- A claw's foot pads catch on rough rock with small points; this is one point.
- It is glued into a nylon plunger, 4 mm across. Datum: the plunger's axis and its outer end.
- The plunger has a round hole, 1.7 mm across and 4.5 mm deep. Below that the hole continues for 3 mm as a D, whose flat lies 0.35 mm from the axis on the side away from the claw's centre.
- The tip must stand 4 mm beyond the plunger's end and get under ledges when the pad is dragged towards the claw's centre.
- When pressed in, the plunger sinks up to 2 mm into a 4.3 mm guide hole, and the point's shank must follow it.
- Load: one point may have to take its pad's whole drag of 13 N, sideways at the tip.
- Dry, abrasive rock.
- 162 a year.

A straight pin would slide off a ledge, so the point is hooked 30° towards the claw's centre. I bend it from 1.5 mm O1 wire while soft, then harden it, since rock would soon blunt soft steel. The bend has a 3 mm radius and starts 1 mm outside the plunger, so the part near the plunger is straight and can follow it into the guide. At full stroke the first 0.9 mm of the bend goes in too, and still keeps over 1 mm from the hole's wall.

With 13 N at the tip, 4 mm out, the wire at the plunger's mouth sees 13 × 4/0.33 = 160 MPa. The ground point is thinner and works much harder, so it is kept stout: one bevel of 35° on the back, two of 20° at the sides, and a tip 0.15 mm wide.

A flat on the tail, 0.5 mm deep and 2.5 mm long, fits the D. It lets the needle go home one way only, with the hook facing inward, and the step at its end rests on the plunger's shoulder and sets the height.

The model, in build123d:

```python
"""Spine."""

import math
from functools import cache
from build123d import *

COVER_T = 3
SPINE_OUT = 7
NEEDLE_D, RAKE, HOOK_R, HOOK_L = 1.5, 30, 3, 2  # each needle is bent towards the claw's axis, and so gets under a ledge
POINT_BACK, POINT_SIDES, POINT_LAND = 35, 20, 0.15  # three bevels and the tip; one point alone bears its pad's whole drag
NEEDLE_TAIL = -1
NEEDLE_FLAT = (0.5, 2.5)
HOOK_WAY, HOOK_BACK = (Vector(way).rotate(Axis.Y, -RAKE) for way in ((0, 0, 1), (1, 0, 0)))
HOOK_REACH = HOOK_BACK * (HOOK_R + POINT_LAND - NEEDLE_D / 2) + HOOK_WAY * HOOK_L - Vector(HOOK_R, 0, 0)
HOOK_Z = COVER_T + SPINE_OUT - HOOK_REACH.Z
SPINE_TIP = HOOK_REACH + Vector(0, 0, HOOK_Z)
FLAT_X, FLAT_END = NEEDLE_D / 2 - NEEDLE_FLAT[0], NEEDLE_TAIL + NEEDLE_FLAT[1]


@cache
def make_spine():
    """A hardened needle, hooked towards -x and ground to a point. The flat on its tail faces away from the hook; z = 0 lies on the plunger's axis, 6 mm inside its outer end."""
    with BuildPart() as part:
        with BuildLine(Plane.XZ):
            tail = Line((0, NEEDLE_TAIL), (0, HOOK_Z))
            bend = JernArc(tail @ 1, tail % 1, HOOK_R, RAKE)
            PolarLine(bend @ 1, HOOK_L, 90 + RAKE)
        with BuildSketch(Plane.XY.offset(NEEDLE_TAIL)):
            Circle(NEEDLE_D / 2)
        sweep()
        with Locations((FLAT_X, 0, FLAT_END)):
            Box(NEEDLE_D, NEEDLE_D, NEEDLE_FLAT[1], align=(Align.MIN, Align.CENTER, Align.MAX), mode=Mode.SUBTRACT)
        for out, angle, land in ((HOOK_BACK, POINT_BACK, 0), (Vector(0, 1, 0), POINT_SIDES, POINT_LAND / 2), (Vector(0, -1, 0), POINT_SIDES, POINT_LAND / 2)):
            split(bisect_by=Plane(SPINE_TIP + out * land, z_dir=out + HOOK_WAY * math.tan(math.radians(angle))), keep=Keep.BOTTOM)
    return part.part


result = make_spine()
```
